Grit must not reach the ball cage that guides a hardness tester's spindle. Please design the cover that closes the guide from below.

Dimensions are from the spindle's axis and the underside of the guide's nose. The spindle is 12 mm across, does not turn, and rises 1.3 mm. The nose has a recess 32.5 mm across and 1.2 mm deep, with two M2.5 threads 25 mm apart on a line through the axis. Beside the spindle, the head of the indenter's clamping screw rises to 0.45 mm below the nose.

The spindle applies a preliminary force of 98 N that may err by only 2 N, so the cover must never rub on it. The air carries oil mist, scale and grinding dust. There is no other load. Plan for 1,000 a year.

The cover should leave as little gap as possible without touching the spindle, because friction there would come straight out of the 2 N tolerance. A lip seal is ruled out for that reason. A flat disc with a 12.2 mm hole leaves 0.1 mm all round.

Such a gap cannot rely on the screw positions. The screw holes are therefore 2.9 mm, which lets the disc shift 0.2 mm each way. Its 32 mm rim has 0.25 mm in the recess. The fitter centres it on the spindle and then tightens the screws.

The disc is 1.2 mm thick, so it lies flush with the nose and keeps the 0.45 mm over the rising screw head.

DC01 sheet is enough for a part without load. The outline and the small holes are laser-cut. The middle hole is reamed, since the narrow gap needs a true edge. Blackening and the oil mist protect it from rust.

The model, in CadQuery:

```python
"""Dust cover. Centred on the spindle without touching it, it keeps grit from the ball cage."""

import cadquery as cq

CLEAR = {2.5: 2.9, 3: 3.4, 4: 4.5, 5: 5.5, 6: 6.6, 8: 9, 10: 11}  # ISO 273, medium
DUST_SCREWS, DUST_SCREW = 25, (2.5, 5)  # two pan heads under the guide's nose
DUST_D, DUST_T, DUST_HOLE = 32, 1.2, 12.2  # the cover that they hold, sunk flush


def about(size, middle=0):
    return middle - size / 2, middle + size / 2


DUST_HOLES = [(x, 0) for x in about(DUST_SCREWS)]

result = (
    cq.Workplane("XY")
    .circle(DUST_D / 2)
    .circle(DUST_HOLE / 2)
    .pushPoints(DUST_HOLES)
    .circle(CLEAR[DUST_SCREW[0]] / 2)
    .extrude(DUST_T)
)
```
